A drill's pistol grip is open on its left side, and this piece closes it, completes the shape for the hand and keeps the wiring in place. Measured down from the motor axis and back from the housing's front face, three 6.2 mm bosses of the housing stand 5.5 mm past the grip's middle plane at 40/46.6, 118/68.8 and 120/44.1 mm, drilled for 2.9 x 16 mm tapping screws; their spacing can differ by 0.33 mm between two mouldings. A 16 mm thick switch lies on the middle plane, its face tilted 12° downward, with an 18 x 12 mm trigger that comes out to the front at 66/20 mm and a 7.5 mm lock button that comes out to the left at 64/43 mm. Below it a capacitor, 18 mm along the grip, 13 mm across and 6 mm deep, lies on the same plane at 101/41 mm, and half of an 11.4 x 12.8 mm cord guard neck passes the lower end, 55.6 mm back. It must look and feel one with the nylon housing, insulate 230 V, and be made 100,000 times a year.

Same look, same shrinkage and the insulation all point to the housing's material: flame-retardant nylon with 30% glass, injection moulded, with walls of 2.7 mm and 0.1 mm of gap round the edge.

Three close sockets would fight over the 0.33 mm scatter. So only the upper one, 6.35 mm, locates the cover. One lower socket is a slot of 7.2 x 6.35 mm pointing along the grip, which stops the cover from turning, and the other is a free 7.2 mm hole. Both give 0.5 mm either way, and the screws pass through 3.6 mm holes for the same reason.

The screw heads are sunk in wells, clear of the palm, on 2.5 mm of material. Notched ribs 1.5 mm thick reach down to the switch and hold it in its place. The button's hole is about 8.4 mm at the inside and widens outward with the draft.

The model, in FreeCAD:

```python
"""Grip cover.

x runs down from the motor axis, y to the left from the grip's middle plane, z forward from the housing's front face, so places behind that face have a negative z.
"""

import math
import FreeCAD as App
import Part
from FreeCAD import Vector

WALL = 2.7
SEAM = -82
MOUTH = (0, -45.5, 33.5, 34, -3, 2.8, 2.4)
TAIL = (SEAM, -42, 41, 33, -3, 2.8, 2)
BARREL = [(-105, -40, 41, 32.7, -3, 2.8, 2), TAIL, (-56, -43.8, 39, 33.3, -3, 2.8, 2.05), (-28, -45, 35, 33.7, -3, 2.8, 2.3), MOUTH]
RECESS_D = 7
GRIP = [(20, -76, -10, 20), (32, -74, -15, 17.5), (44, -72.3, -20.3, 15.8), (58, -73, -26, 15), (76, -75.3, -28.5, 15.2), (95, -77, -29.3, 15.7),
        (122, -77.5, -34, 15.5), (140, -76.6, -38.7, 14.3), (148, -75.5, -41, 13.3)]
GRIP_END, BLEND = 153, 8
GRIP_TIP = [(151.5, -72.5, -43.3, 11.3), (GRIP_END, -67, -46, 8.8)]
GRIP_ROOM_TIP = [(GRIP_END - WALL, -70, -44.8, 9.3)]
COVER_EDGE = [(27.2, -77.8), (27.2, -44.3), (55, -2.5), (170, -2.5), (170, -90), (55, -90), (55, -77.8)]  # x, z
GRIP_SCREWS = [(40, -46.6), (118, -68.8), (120, -44.1)]  # x, z
GRIP_SEAT, BOSS_TOP, GRIP_CLEAR_D = 8, 5.5, 3.6
SOCKETS = [(6.35, 6.35), (7.2, 7.2), (7.2, 6.35)]  # length and width, over the housing's bosses: the first locates the cover, the second is free, the slot keeps it from turning
SWITCH_AT, SWITCH_TILT = Vector(66, 0, -19.7), 12  # the middle of the trigger's face
SWITCH_BOX = (4, -27, 32, 16, 24)  # its middle in x and z, and its size
TRIGGER_W = 18
TRIGGER_T = 12
LOCK_AT = (3.2, -23.2)
LOCK_D = 7.5
CAPACITOR_BOX = (101, -41, 18, 13, 6)
GUARD_Z = -55.6
GUARD_NECK = (11.4, 12.8, 3.5)  # its size and corner radius


def oval(z, top, bottom, half, widest, full_top, full_bottom):
    """The outline that one row describes."""
    points = []
    for k in range(24):
        c, s = math.sin(k * math.pi / 12), -math.cos(k * math.pi / 12)
        n, reach = (full_bottom, bottom - widest) if c > 0 else (full_top, widest - top)
        r = (abs(c) ** n + abs(s) ** n) ** (-1 / n)
        points.append(Vector(widest + reach * r * c, half * r * s, z))
    curve = Part.BSplineCurve()
    curve.interpolate(Points=points, PeriodicFlag=True, Parameters=[float(k) for k in range(25)])
    return Part.Wire([curve.toShape()])


def even(rows, count):
    """Rows at even steps, on curves that pass through the given ones and never overshoot them."""
    steps = [math.dist(a[:4], b[:4]) for a, b in zip(rows, rows[1:])]
    rates = [[(v - u) / h for u, v in zip(a, b)] for a, b, h in zip(rows, rows[1:], steps)]
    slopes = [rates[0], *([2 * p * q / (p + q) if p * q > 0 else 0 for p, q in zip(a, b)] for a, b in zip(rates, rates[1:])), rates[-1]]
    for i in range(count):
        s, k = i * sum(steps) / (count - 1), 0
        while k < len(steps) - 1 and s > steps[k]:
            s, k = s - steps[k], k + 1
        t, h = s / steps[k], steps[k]
        yield [(1 + 2 * t) * (1 - t) ** 2 * a + t * (1 - t) ** 2 * h * p + t * t * (3 - 2 * t) * b + t * t * (t - 1) * h * q
               for a, b, p, q in zip(rows[k], rows[k + 1], slopes[k], slopes[k + 1])]


def lofted(rows):
    return Part.makeLoft([oval(*row) for row in rows], True, False, False, 8)


def inset(row, by):
    return (row[0], row[1] + by, row[2] - by, row[3] - by, *row[4:])


def at_switch(shape):
    """The shape, moved from the trigger's own frame to its place in the grip."""
    return shape.rotated(Vector(0, 0, 0), Vector(0, 1, 0), SWITCH_TILT).translated(SWITCH_AT)


def peg(x, z, d, y0, y1, draft=0):
    """A round feature, d across at y0, that narrows by the draft toward y1."""
    height = abs(y1 - y0)
    end = d - 2 * height * math.tan(math.radians(draft))
    base, way = Vector(x, y0, z), Vector(0, y1 - y0, 0)
    if draft:
        return Part.makeCone(d / 2, end / 2, height, base, way)
    return Part.makeCylinder(d / 2, height, base, way)


def bar(x, z, w, l, y0, y1, draft):
    """A rectangular feature, w by l at y0, that narrows by the draft toward y1."""
    lean = abs(y1 - y0) * math.tan(math.radians(draft))
    ends = sorted([(y0, w / 2, l / 2), (y1, w / 2 - lean, l / 2 - lean)])
    (low, w0, l0), (high, w1, l1) = ends
    return Part.makeWedge(x - w0, low, z - l0, z - l1, x - w1, x + w0, high, z + l0, z + l1, x + w1)


def barrel_and_grip(wall):
    """The barrel blended into the grip: its outside, or with a wall its inside."""
    rows = [inset(row, wall) for row in GRIP] + (GRIP_ROOM_TIP if wall else GRIP_TIP)
    barrel = lofted([inset(row, wall) for row in BARREL])
    grip = lofted(even([(*row, (row[1] + row[2]) / 2, 3, 3) for row in rows], 36))
    # turn the grip's rows from z to x
    body = barrel.fuse(grip.rotated(Vector(0, 0, 0), Vector(1, 0, 1), 180))
    edges = [edge for edge in body.Edges if GRIP[0][0] < edge.CenterOfMass.x < GRIP[2][0]]
    return body.makeFillet(BLEND + wall, edges)


def cover_outline(gap, y):
    """The cover's edge at height y, moved inward by the gap."""
    corners = [Vector(x, y, z) for x, z in COVER_EDGE]
    inward = [Vector(0, 1, 0).cross((b - a).normalize()) for a, b in zip(corners, corners[1:] + corners[:1])]
    turns = []
    for corner, before, after in zip(corners, inward[-1:] + inward[:-1], inward):
        lean = (before + after) * (1 / (1 + before.dot(after)))
        if corner.x < 28:
            centre, radius = corner + lean * 3.5, 3.5 - gap
            middle = (before + after).normalize()
            turns.append([centre - before * radius, centre - middle * radius, centre - after * radius])
        else:
            turns.append([corner + lean * gap])
    edges = []
    for turn, following in zip(turns, turns[1:] + turns[:1]):
        if len(turn) == 3:
            edges.append(Part.Arc(*turn).toShape())
        edges.append(Part.LineSegment(turn[-1], following[0]).toShape())
    return Part.Wire(edges)


def cover_window(gap):
    """The prism within which the grip cover lies, from the seam to the left."""
    lean = 40 * math.tan(math.radians(0.7))
    return Part.makeLoft([cover_outline(gap + lean, 0), cover_outline(gap, 40)], True, True)


def nest(edge):
    """Notched ribs, from a side wall of the grip up to edge, that shut in switch and capacitor"""
    nests = []
    for (x, z, w, t, l), along, across in ((SWITCH_BOX, 4, (-11, 11)), (CAPACITOR_BOX, 0, (0,))):
        length = l + 30 if w > 20 else l + 7
        ribs = bar(x, z - along, w + 7, 1.5, edge, 18, -0.6)
        for u in across:
            ribs = ribs.fuse(bar(x + u, z, 1.5, length, edge, 18, -0.6))
        nests.append(ribs.cut(bar(x, z, w + 0.2, l + 0.2, t / 2 + 0.05, 0, -1)))
    switch, capacitor = nests
    return at_switch(switch).fuse(capacitor).removeSplitter()


def grip_openings():
    """Where the trigger and the cord guard pass through the seam of the grip."""
    width, height, radius = GUARD_NECK
    depth = WALL + 2
    neck = Part.makeBox(depth, width, height, Vector(GRIP_END + 1 - depth, -width / 2, GUARD_Z - height / 2))
    neck = neck.makeFillet(radius, [edge for edge in neck.Edges if edge.BoundBox.XLength > 1])
    # long enough to clear the switch's ribs too
    trigger = bar(0, -10, TRIGGER_W + 0.8, 20, TRIGGER_T / 2 + 0.4, 0, -1)
    return neck.fuse(at_switch(trigger))


def cover_core():
    """The room in the grip cover, around its ribs and screw bosses"""
    inside = nest(4)
    for x, z in GRIP_SCREWS:
        inside = inside.fuse(peg(x, z, RECESS_D + 3, BOSS_TOP - 1.5, 22, -1))
    # only the part of the room that lies around the cover
    around = Part.makeBox(135, 40, 94, Vector(25, -5, -95))
    return barrel_and_grip(WALL).common(around).cut(inside)


def slot(x, y, z, length, width):
    """The outline of a slot along x."""
    s, r = (length - width) / 2, width / 2
    a, b = Vector(x + s, y, z - r), Vector(x + s, y, z + r)
    c, d = Vector(x - s, y, z + r), Vector(x - s, y, z - r)
    return Part.Wire([
        Part.Arc(a, Vector(x + s + r, y, z), b).toShape(),
        Part.LineSegment(b, c).toShape(),
        Part.Arc(c, Vector(x - s - r, y, z), d).toShape(),
        Part.LineSegment(d, a).toShape(),
    ])


def socket(x, z, length, width):
    """The drafted recess in a screw boss, open toward the seam."""
    if length == width:
        return peg(x, z, width, BOSS_TOP, 0, -1)
    grow = 2 * BOSS_TOP * math.tan(math.radians(1))
    return Part.makeLoft([slot(x, 0, z, length + grow, width + grow), slot(x, BOSS_TOP, z, length, width)], True, True)


def cover_holes():
    holes = at_switch(peg(*LOCK_AT, LOCK_D + 0.7, 7, 20, -1))
    for (x, z), size in zip(GRIP_SCREWS, SOCKETS):
        holes = holes.fuse(socket(x, z, *size))
        holes = holes.fuse(peg(x, z, RECESS_D - 0.3, GRIP_SEAT, 36, -1))
        holes = holes.fuse(peg(x, z, GRIP_CLEAR_D, GRIP_SEAT - 4, GRIP_SEAT + 1))
    return holes


result = (
    barrel_and_grip(0)
    .common(cover_window(0.1))
    .cut(cover_core())
    .cut(grip_openings())
    .cut(cover_holes())
)
Part.show(result)
```
